Four of these clamp the three blocks of a hydraulic breaker together; 3,200 are needed a year.
- Measured from the rear face of the stack, the rod passes 385 mm of 17 mm hole to the front block.
- There it screws into an M16 x 2 thread that starts 4 mm below the joint. The hole has a 14 mm core and a flat floor 35 mm below the joint.
- At the rear sit a 3.4 mm washer pair and a 27 mm long M16 nut, tightened to 150 N m: about 47 kN.
- The rods go into the front block first, before the other blocks are slid over them.
- Oil pressure tries to open the joint with 13 kN a rod, and blows that meet no tool add shocks many times a minute.

Shock on a preloaded thread is what breaks such a rod, so it should stretch easily. I turn it from tempered 42CrMo4 bar and waist it to 12.5 mm, below the M16 root, over two lengths of about 175 mm with 8 mm blend radii. At 47 kN the waists carry 383 MPa and stretch 0.64 mm; a plain 16 mm rod would give 0.39 mm over the same length.

A full-diameter band, 30 mm long, stays at mid-length and centres the rod in its hole.

The front end has a 12 mm tip, 7 mm long, which passes the thread's core and stops on the hole's floor, so the rod doesn't jam on a thread run-out. A broached 8 mm hexagon socket in the rear end turns it in. At 450.4 mm long, the rod ends flush with its nut. The finish is black oxide.

The model, in OpenSCAD:

```openscad
// Tie rod. z runs from its rear end toward the front block; the stack's rear face is at z = 30.4.

$fn = 96;

BACK_L = 92;
CYL_L = 293;
FRONT_U = BACK_L + CYL_L;
ROD_D = 16;
ROD_THREAD = 36;  // the threads are cut with a round-rooted insert, in place of rolling
ROD_GRIP = 24;
ROD_CHAMFER = 1.5;
ROD_SUNK = 4;  // the front thread lies below the joint, and the tip bottoms in its hole
ROD_TIP_D = 12;
ROD_TIP_L = 7;
ROD_TIP_CHAMFER = 0.5;
ROD_WAIST_D = 12.5;  // thinner than the threads' root, so the waists take the shocks
ROD_BLEND_R = 8;
ROD_GUIDE_L = 30;
ROD_SOCKET = 8;  // for the key that turns a rod in and out
ROD_SOCKET_DEEP = 8;
ROD_SOCKET_HOLE = 11;
ROD_NUT_L = 27;
ROD_WASHER = [17, 25.4, 3.4];  // a wedge-lock pair: bore, outside diameter and height
ROD_OUT = ROD_WASHER[2] + ROD_NUT_L;
ROD_IN = ROD_SUNK + ROD_GRIP + ROD_TIP_L;
ROD_L = ROD_OUT + FRONT_U + ROD_IN;
ROD_WAISTS = [
    [ROD_THREAD, (ROD_L - ROD_GUIDE_L) / 2],
    [(ROD_L + ROD_GUIDE_L) / 2, ROD_L - ROD_TIP_L - ROD_GRIP]
];
ROD_BLEND_L = sqrt(pow(ROD_BLEND_R, 2) - pow(ROD_BLEND_R - (ROD_D - ROD_WAIST_D) / 2, 2));

DRILL_POINT = 140;

eps = 0.01;

ROD_TIP = [
    [ROD_D / 2, ROD_L - ROD_TIP_L - (ROD_D - ROD_TIP_D) / 2],
    [ROD_TIP_D / 2, ROD_L - ROD_TIP_L],
    [ROD_TIP_D / 2, ROD_L - ROD_TIP_CHAMFER],
    [ROD_TIP_D / 2 - ROD_TIP_CHAMFER, ROD_L]
];

// Half section of a waist, with a blend at each end.
module waist(start, end) {
    hull()
        for (z = [start + ROD_BLEND_L, end - ROD_BLEND_L])
            translate([ROD_WAIST_D / 2 + ROD_BLEND_R, z])
                circle(r = ROD_BLEND_R);
}

module rod() {
    rotate_extrude()
        difference() {
            polygon(concat(
                [[0, 0], [ROD_D / 2 - ROD_CHAMFER, 0], [ROD_D / 2, ROD_CHAMFER]],
                ROD_TIP,
                [[0, ROD_L]]
            ));
            for (w = ROD_WAISTS)
                waist(w[0], w[1]);
        }
}

module socket_hole() {
    socket_point = ROD_SOCKET / 2 / tan(DRILL_POINT / 2);
    // the hole's facets lie parallel to the socket's flats
    rotate(180 / $fn)
        rotate_extrude()
            polygon([
                [0, -eps],
                [ROD_SOCKET / 2, -eps],
                [ROD_SOCKET / 2, ROD_SOCKET_HOLE],
                [0, ROD_SOCKET_HOLE + socket_point]
            ]);
}

module socket() {
    translate([0, 0, -eps])
        cylinder(d = ROD_SOCKET / cos(30), h = ROD_SOCKET_DEEP + eps, $fn = 6);
}

difference() {
    rod();
    socket_hole();
    socket();
}
```
